Two of these levers face each other in a gripper that takes sprues out of a mould, every 8 s in three shifts. Each turns on a fixed, hardened 4 mm pin, the datum here. A second hardened 4 mm pin, 10 mm to the side toward the other lever, is driven straight up and down by an air cylinder: it stands 14 mm above the pivot with the jaws shut and 6.9 mm above it with them open, when the lever must have swung 20°. It pulls up with 79 N on each lever. A toothed pad is screwed on below, from 9 to 51 mm under the pivot, with M3 screws at 19.5 and 40.5 mm; its back lies 1.9 mm from the pivot's centre, on the drive pin's side. The lever has 6.2 mm of room in thickness. 600 a year.

The drive pin moves straight and the lever turns, so the pin needs a slot. I lay it on a line through the pivot, slanting at 54.5°, where the pin stands when the jaws are shut. The pin then wedges: 79 N upward becomes 136 N square to the slot, at 17.2 mm from the pivot. At the pad's middle, 30 mm down, that gives 136 x 17.2 / 30 = 78 N.

The slot is 4.1 mm wide and 10.1 mm long, half a millimetre longer at each end than the pin's path. About 3.5 mm of metal surrounds it. The leg is 8 mm wide, threaded right through for the pad's screws.

The pin slides under load in every cycle, so I choose C45, 6 mm thick. The blank is laser-cut from plate ground to 6 mm, because plate as rolled can be more than 0.2 mm over and would jam in the 6.2 mm of room. The slot is milled and the pivot reamed to 4.05 mm. Only the slotted tail is induction hardened, so the M3 threads stay soft.

The part in build123d (millimetres):

```python
"""Jaw lever. From its pivot: the slotted tail slants up toward -x, and the leg points down."""

import math
from build123d import *

RIGHT = (1, 0, 0)
UP = (0, 0, 1)
DOWN = (0, 0, -1)
CUT = Mode.SUBTRACT
PIN_PLAY = 0.05
JAW_PIVOT = 10
JAW_PIN = 4
LEVER_T = 6
JAW_SWING = 20
JAW_DRIVE = 14  # the drive pin's height with the jaws shut: it wedges in the levers' slanted slots, and each jaw presses with 78 N
JAW_SLANT = math.degrees(math.atan2(JAW_DRIVE, JAW_PIVOT))
GRIP_STROKE = JAW_DRIVE - JAW_PIVOT * math.tan(math.radians(JAW_SLANT - JAW_SWING))
PAD_H = 42
PAD_T = 8
PAD_TOP = -9
PAD_SCREWS = (-19.5, -40.5)
JAW_GAP = 0.2


def seat(origin, up=UP, along=None):
    return Location(Plane(origin, x_dir=along, z_dir=up))


def turn_points(before, corner, after, radius):
    """Where an arc of that radius leaves the first leg, its middle, and where it joins the second."""
    a, b = (before - corner).normalized(), (after - corner).normalized()
    half = math.radians(a.get_angle(b)) / 2
    reach = radius / math.tan(half)
    return corner + a * reach, corner + (a + b).normalized() * (radius / math.sin(half) - radius), corner + b * reach


def centre_line(corners, closed=False):
    """Lines through the corners (x, y), with an arc at each (x, y, radius)."""
    points = [Vector(c[0], c[1]) for c in corners]
    turns = [turn_points(points[k - 1], p, points[(k + 1) % len(points)], c[2]) if c[2:] and c[2] else (p, None, p) for k, (p, c) in enumerate(zip(points, corners))]
    edges = []
    for k, (start, middle, end) in enumerate(turns):
        if middle is not None:
            edges.append(Edge.make_three_point_arc(start, middle, end))
        following = turns[(k + 1) % len(turns)][0]
        if (closed or k + 1 < len(turns)) and (following - end).length > 1e-4:
            edges.append(Edge.make_line(end, following))
    return Wire(edges)


def outline(corners, *windows):
    with BuildSketch(mode=Mode.PRIVATE) as sketch:
        add(Face(centre_line(corners, True)))
        for window in windows:
            add(Face(centre_line(window, True)), mode=CUT)
    return sketch.sketch_local


def slab(corners, start, end, plane=Plane.XY, windows=(), mode=Mode.ADD):
    """An outline on a plane, extruded from start to end along the plane's normal."""
    extrude(plane.offset(start) * outline(corners, *windows), end - start, dir=plane.z_dir, mode=mode)


def rods(points, d, length, way=UP, mode=Mode.ADD):
    with Locations(*[seat(p, way) for p in points]):
        Cylinder(d / 2, length, align=(Align.CENTER, Align.CENTER, Align.MIN), mode=mode)


def holes(points, d, depth, way=DOWN):
    rods(points, d, depth, way, CUT)


def slots(points, length, width, start, end, plane=Plane.XY):
    """Slots along the plane's x, length over all."""
    with BuildSketch(plane.offset(start), mode=Mode.PRIVATE) as sketch:
        with Locations(*points):
            SlotOverall(length, width)
    extrude(sketch.sketch, end - start, dir=plane.z_dir, mode=CUT)


inner, low = PAD_T + JAW_GAP / 2 - JAW_PIVOT, PAD_TOP - PAD_H + 6
tail, nearest, farthest = Plane.XY.rotated((0, 0, 180 - JAW_SLANT)), math.hypot(JAW_PIVOT, JAW_DRIVE - GRIP_STROKE), math.hypot(JAW_PIVOT, JAW_DRIVE)
end, half = farthest + 6, 5.5
with BuildPart() as lever:
    corners = [tuple(tail.from_local_coords(p))[:2] for p in ((-2, -half), (end, -half), (end, half), (0, half))]
    slab([(inner, corners[3][1] - 3, 3), (inner, low), (inner + 8, low, 2), (inner + 8, corners[0][1], 6), (*corners[1], 4), (*corners[2], 4), (*corners[3], 3)], 0, LEVER_T)
    holes([(0, 0, LEVER_T)], JAW_PIN + PIN_PLAY, LEVER_T)
    slots([((nearest + farthest) / 2, 0)], farthest - nearest + JAW_PIN + 1, JAW_PIN + 0.1, 0, LEVER_T, tail)
    holes([(inner, y, LEVER_T / 2) for y in PAD_SCREWS], 3, 8, RIGHT)

result = lever.part
```
